We need a pinion for the small brushed motors that drive the wheels and side brush of a cleaning robot. Each robot has three, so 900,000 a year. The shaft is 2 mm, plain and round, and ends 5.8 mm from the motor's mounting face; the gearbox wall takes up the first 1.6 mm. The pinion drives a plastic gear of 40 teeth, module 0.5, 20° pressure angle and profile shift -0.3, whose axis is 13 mm away and whose teeth lie 2.8 to 5.5 mm from the same face. The ratio is 40:12. Speed is up to about 7,400 rpm, and the stall torque 14 mN m, in both directions. It runs in a greased, closed case and must never slip or creep along the shaft.

A plain round shaft leaves only a press fit to carry 14 mN m, and a plastic bore would relax in time. The pinion is therefore free-cutting brass: blanks turned and drilled from bar, then hobbed. The bore is 1.97 mm, 0.03 under the shaft.

Twelve teeth would be undercut in standard form. Avoiding that takes a shift of (17 - 12)/17 = 0.29 modules, so they have +0.3, which also cancels the mating gear's -0.3 and keeps the 13 mm centres. Each tooth is thinned by 0.07 mm for backlash.

The tip diameter is 7.3 mm, and 1.5 mm of brass remains between root and bore. At 3.5 mm long, from 2.3 to 5.8 mm off the motor's face, the pinion uses the shaft to its end and overlaps the gear by 0.5 and 0.3 mm, so small errors in pressing depth cost no tooth width. The ends are plain, with no hub or flange to stop the hob.

The part in build123d (millimetres):

```python
"""Motor pinion. z counts from its end nearest the motor, which sits 2.3 mm off the motor's mounting face."""

from math import acos, cos, degrees, pi, radians, sin, tan
from build123d import *

DRAFT = 1
BACKLASH, SHIFT = 0.14, 0.3  # modules: taken off each tooth; profile shift, plus on pinions and minus on wheels
FINE = 0.5
PINION_Z = 12
PINION_WIDTH = 3.5
MOTOR_370 = (24.4, 30.8, 2, 17)
SHAFT_GRIP = 0.03  # pinions and worms are bored so much under their motors' shafts


def polar(r, angle, about=(0, 0)):
    return about[0] + r * cos(radians(angle)), about[1] + r * sin(radians(angle))


def disc(d, at=(0, 0)):
    with BuildSketch() as sketch:
        with Locations(tuple(at)):
            Circle(d / 2)
    return sketch.face()


def rect(x0, x1, y0, y1, r=0):
    with BuildSketch() as sketch:
        with Locations(((x0 + x1) / 2, (y0 + y1) / 2)):
            RectangleRounded(abs(x1 - x0), abs(y1 - y0), r) if r else Rectangle(abs(x1 - x0), abs(y1 - y0))
    return sketch.face()


def teeth(module, count, shift=0.0, only=None):
    """Involute teeth of 20 degrees, the first along +x; only: a sector of so many teeth about +x."""
    pitch = module * count / 2
    base, root, tip = pitch * cos(radians(20)), pitch - module * (1.25 - shift), pitch + module * (1 + shift)
    involute = lambda r: degrees(tan(a := acos(base / r)) - a)
    half = lambda r: degrees((module * (pi / 2 + 2 * shift * tan(radians(20))) - BACKLASH * module) / (2 * pitch)) + involute(pitch) - involute(max(r, base))
    flank = (start := max(root, base), (start + tip) / 2, tip)
    step = 360 / count
    middles = [k * step for k in range(count)] if only is None else [(k - (only - 1) / 2) * step for k in range(only)]
    with BuildSketch() as sketch:
        edges = []
        for a in middles:
            for side in (-1, 1):
                edges.append(Edge.make_three_point_arc(*[polar(r, a + side * half(r)) for r in flank]))
                if root < base:
                    edges.append(Edge.make_line(polar(root, a + side * half(root)), polar(base, a + side * half(base))))
            edges.append(Edge.make_line(polar(tip, a - half(tip)), polar(tip, a + half(tip))))
            if only is None or a != middles[-1]:
                edges.append(Edge.make_line(polar(root, a + half(root)), polar(root, a + step - half(root))))
        if only:
            edges += [Edge.make_line((0, 0), polar(root, side * (middles[-1] + half(root)))) for side in (-1, 1)]
        make_face(edges)
    return sketch.face()


def prism(outline, z0, z1, taper=DRAFT, on=Plane.XY, end=0, root=0):
    """The outline at z0, drawn to z1 and narrowing by the taper on the way. end rounds its far edge; root is its fillet to the face that it stands on."""
    way = (0, 0, 1 if z1 > z0 else -1)
    with BuildPart() as block:
        extrude(outline, amount=abs(z1 - z0), dir=way)
        if taper:
            draft([face for face in block.faces() if abs(face.normal_at().Z) < 0.5], Plane((0, 0, 0), z_dir=way), taper)
        if end:
            fillet(block.faces().sort_by(Axis((0, 0, 0), way))[-1].edges(), end)
        if root:
            extrude(rect(-200, 200, -200, 200), amount=-1, dir=way)
            fillet(block.faces().sort_by(Axis((0, 0, 0), way)).filter_by(Plane.XY)[1].inner_wires()[0].edges(), root)
            split(bisect_by=Plane((0, 0, 0), z_dir=way))
    return on.location * Pos(0, 0, z0) * block.part


def pad(outlines, z0, z1, taper=DRAFT, on=Plane.XY, mode=Mode.ADD, **radii):
    add([prism(o, z0, z1, taper, on, **radii) for o in (outlines if isinstance(outlines, list) else [outlines])], mode=mode)


def pocket(outlines, z0, z1, taper=DRAFT, on=Plane.XY, **radii):
    pad(outlines, z0, z1, taper, on, Mode.SUBTRACT, **radii)


def holes(places, d, z0, z1, taper=0, on=Plane.XY, **radii):
    pocket([disc(d, at) for at in places], z0, z1, taper, on, **radii)


with BuildPart() as part:
    pad(teeth(FINE, PINION_Z, SHIFT), 0, PINION_WIDTH, 0)
    holes([(0, 0)], MOTOR_370[2] - SHAFT_GRIP, 0, PINION_WIDTH)

result = part.part
```
